Wanted: the top sheet of a dust bin's lid, 120 a year. The lid's rim, welded under this sheet, hangs outside the bin's walls.

Datum: the bin's rear left outer corner, x to the right, y forward.

- Bin outline: 198 x 440, rear left corner R40, with a notch of 43 x 69 out of the front right corner
- Rim: 1.9 mm sheet, 2.5 mm clear of the bin
- Inlet pipe, 38 outside, welded in at (117, 285)
- Filter below: centred at (99, 180), 145 across; its dished cap is 101 across inside
- A filter shaker must strike that cap; a vacuum sensor must read the dusty side. Both have 22 mm threaded barrels and 34 mm ring nuts
- Suction up to 20 kPa; the bin is 194 wide inside

The sheet covers the rim, so its outline is the bin's grown by 4.4 mm all round: 206.8 x 448.8, with R44.4 at the large corner and the notch following.

The holes follow from what lies below. The inlet's is 38.2, a close fit for welding. The shaker sits at (75, 196), 29 mm from the filter's centre, so its ring nut still fits inside the 101 mm cap. The sensor at (99, 80) lies 100 mm from that centre. This is well outside the filter, where it reads the dusty side. Both get the usual 22.3 mm panel hole.

Suction loads the flat sheet most. Taken as a plate resting on the bin's walls, 1.9 mm DC01 sees about 133 MPa at 20 kPa and bows some 2 mm. That is close to the least yield of this steel, about 140 MPa, so the lid should be tested under full suction. It is one laser-cut blank, coated after welding.

The model, in CadQuery:

```python
"""Lid top. The brief's datum, the bin's rear left corner, lies at x = -395, y = -395 here; the sheet's underside is at z = 1400.1 and its top at z = 1402."""

import cadquery as cq

T19 = 1.9
HOSE_X = -278
SPIGOT_D = 38
BODY_X = 395
BODY_REAR = -395
BODY_R = 40
DUST_X = -197
DUST_FRONT = 45
LID_TOP = 1402
LID_PLAY = 2.5
CHAIN_NOOK = (-240, -24)  # inner corner of the bin's notch
INLET_Y = -110
SHAKER_AT = (-320, -199)
VACUUM_SENSOR_AT = (-296, -315)
BUTTON_HOLE = 22.3

LID_OUT = T19 + LID_PLAY

left, rear = -BODY_X - LID_OUT, BODY_REAR - LID_OUT
side, front = DUST_X + LID_OUT, DUST_FRONT + LID_OUT
x, y = CHAIN_NOOK[0] + LID_OUT, CHAIN_NOOK[1] + LID_OUT


def upright(u, v):
    """Selects the sheet's vertical edge at the corner (u, v)."""
    return cq.selectors.NearestToPointSelector((u, v, LID_TOP - T19 / 2))


top = (
    cq.Workplane("XY", origin=(0, 0, LID_TOP))
    .polyline([(left, rear), (side, rear), (side, y), (x, y), (x, front), (left, front)])
    .close()
    .extrude(-T19)
)
top = top.edges(upright(left, rear)).fillet(BODY_R + LID_OUT)
top = top.edges(upright(side, y)).fillet(2 * T19)
top = top.edges(upright(x, y)).fillet(T19)
top = top.edges(upright(x, front)).fillet(2 * T19)

top = top.pushPoints([(HOSE_X, INLET_Y)]).hole(SPIGOT_D + 0.2)
top = top.pushPoints([SHAKER_AT, VACUUM_SENSOR_AT]).hole(BUTTON_HOLE)

result = top
```
